Background: a robot's picking head turns on one ball bearing, and its cable runs up through the middle. This part joins head and bearing.

Heights start at the bearing's lower face.

- Bearing 6805: bore 25 mm, outside 37, width 7. Only its inner ring may be touched.
- A cap under the bearing is held by three M3 screws that enter by 4.5 mm.
- The head's deck has its underside at 11.0 mm; three M3 screws enter from it by 3.5 mm. Both sets lie at 0, 120 and 240 degrees on a radius of 8 mm.
- A fixed gear surrounds the bearing up to 8 mm; above the bearing its bore is 34 mm.
- Eight cable cores of 1 mm rise through a sleeve 9.8 mm outside, then leave sideways under the deck at 180 degrees, four wide and two high.
- Load: 12 N of weight and a tilting moment of 0.8 N m.
- 2,000 a year; dry room.

The bearing's seat and the faces that clamp it must be true to one axis, which calls for turning. Aluminium 6061-T6 is light, cuts fast and holds M3 threads.

The seat is 25 mm across. Above it a shoulder of 28 mm rests on the inner ring only and clears the gear's bore by 3 mm all round. The lower end stops 0.2 mm short of the bearing's face (HUB_FACE), so that the cap clamps the ring and not the hub. The narrowest bearings set this size: a 6805 of normal class may be 0.12 mm under its 7 mm, and with a step of 0.1 mm the cap would then meet the hub and leave the ring 0.02 mm of play. The 0.2 mm leaves at least 0.08 mm.

The part ends at 11 mm, which holds the deck 3 mm above the gear. Three through holes are tapped M3 and serve both sets of screws: 4.5 + 3.5 = 8 mm of 11, so the screws don't meet. With 0.8 N m over a lever of 12 mm, a screw sees about 67 N.

The 10 mm bore takes the sleeve and leaves 1.5 mm of metal beside the threads. A slot 4.8 mm wide and 2 mm deep, milled in the top face between two screws, lets the cores out under the deck.

The model, in CadQuery:

```python
"""Hub."""

import cadquery as cq

T2 = 1.52
CARRIAGE_Z = 37
BEARING = (25, 37, 7)
HUB_BORE = 10
HUB_FLANGE = 28
HUB_FACE = 0.2  # more than the 0.12 that a 6805 may lack in width
HUB_SCREW_R = 8
DECK_Z = 49.5
LEAD_SLOT = (4.8, 2)


def turned(*profile):
    """A solid of revolution about z, from its (diameter, z) corners."""
    return (
        cq.Workplane("XZ")
        .polyline([(d / 2, z) for d, z in profile])
        .close()
        .revolve(360, (0, 0, 0), (0, 1, 0))
    )


HUB_L = DECK_Z - T2 - CARRIAGE_Z

d = BEARING[0]
hub = turned(
    (HUB_BORE, HUB_FACE),
    (d - 1, HUB_FACE),
    (d, HUB_FACE + 0.5),
    (d, BEARING[2]),
    (HUB_FLANGE, BEARING[2]),
    (HUB_FLANGE, HUB_L),
    (HUB_BORE, HUB_L),
)
hub = hub.cut(
    cq.Workplane("XY")
    .polarArray(HUB_SCREW_R, 0, 360, 3)
    .circle(3 / 2)
    .extrude(HUB_L)
)
hub = hub.cut(
    cq.Workplane("XY", origin=(-HUB_FLANGE, 0, HUB_L - LEAD_SLOT[1]))
    .box(HUB_FLANGE, LEAD_SLOT[0], LEAD_SLOT[1], centered=(False, True, False))
)  # the lead leaves under the deck

result = hub
```
